- Job: the floor of a benchtop label rewinder. It carries a motor box and keeps the machine steady under an overhung roll.
- Datum: x from the box's front face toward the roll, y from the centre line.
- Box, 122 x 94 mm: four M4 screws from below at x 21.75 and 99.75, y ±38.
- Motor bracket: two M4 screws from below at x 73, y ±13.
- Cable clip: M4 screw from above at x 22, y 17, with nobody able to hold a nut.
- Edge guide: two M4 screws at x 66 and 106, y −68.5.
- Four rubber feet, 20 mm across and 5 mm high, glued below. Screw heads are 3.1 mm high.
- Loads: roll 30 N at x 218; web pull 10 N sideways, 119 mm above the plate. The rest of the machine weighs 2.8 kg.
- Room: x −17 to 273, and 185 mm wide.
- Dry rooms. 3,000 a year.

The plate has to be heavy and wide more than strong. I take 3 mm S235 steel, 236 x 148 mm, which weighs 0.82 kg and brings the machine to about 3.6 kg. With friction of 0.3 it slides straight at 10.6 N, but the pull acts over the front feet, which hold about half of that. Standing loose, it holds about 5 N too little there, and full pull may swing it round. So two 4.5 mm holes at x 190, y ±59, take 4 mm screws down into the bench, and the machine has to be screwed down before it winds at full pull.

It runs from x −6 to 230. Feet set in 15 mm from the edges stand at x 215 and y ±59. The roll then overhangs the front feet by only 3 mm. Sideways, the machine's 35 N × 59 mm = 2,065 N mm resists a pull of 10 × 127 = 1,270 N mm.

It stays flat, so laser cutting, tumbling and powder coating finish it. The screw holes are 4.5 mm. The clip's hole is 5.4 mm for a self-clinching M4 nut. The guide's holes keep 3.25 mm of metal to the edge, over one thickness.

CAD program (CadQuery, mm):

```python
"""Base."""

import cadquery as cq

M4_CLEAR = 4.5
CLINCH_M4 = 5.4
BASE_L, BASE_W, BASE_T, BASE_R, BASE_LEAD = 236, 148, 3, 5, 6
GUIDE_HOLES = [(66, -68.5), (106, -68.5)]  # for the optional edge guide
BENCH_HOLES = [(190, -59), (190, 59)]  # for screws down into the bench, so that the web can't swing the machine round
BOX_L = 122
SHEET = 1.5
END_T = 2
SIDE_L = BOX_L - SHEET - END_T
SIDE_X = SHEET + SIDE_L / 2
FLOOR_SPAN, FLOOR_Y = 78, 38
FLOOR_SCREWS = [(SIDE_X + x / 2, y) for x in (-FLOOR_SPAN, FLOOR_SPAN) for y in (-FLOOR_Y, FLOOR_Y)]
MOTOR_X = 57
BRACKET_SCREWS = [(MOTOR_X + 16, y) for y in (-13, 13)]
CLIP_X = 22
CLIP_Y = 26.5
CLIP_ARM = 9.5
CLIP_SCREW = CLIP_X, CLIP_Y - CLIP_ARM

base = (
    cq.Workplane("XY")
    .center(BASE_L / 2 - BASE_LEAD, 0)
    .rect(BASE_L, BASE_W)
    .extrude(BASE_T)
    .edges("|Z")
    .fillet(BASE_R)
)
base = (
    base.copyWorkplane(cq.Workplane("XY", origin=(0, 0, BASE_T)))
    .pushPoints(GUIDE_HOLES + BENCH_HOLES + FLOOR_SCREWS + BRACKET_SCREWS)
    .hole(M4_CLEAR)
)
base = (
    base.copyWorkplane(cq.Workplane("XY", origin=(0, 0, BASE_T)))
    .pushPoints([CLIP_SCREW])
    .hole(CLINCH_M4)
)

result = base
```
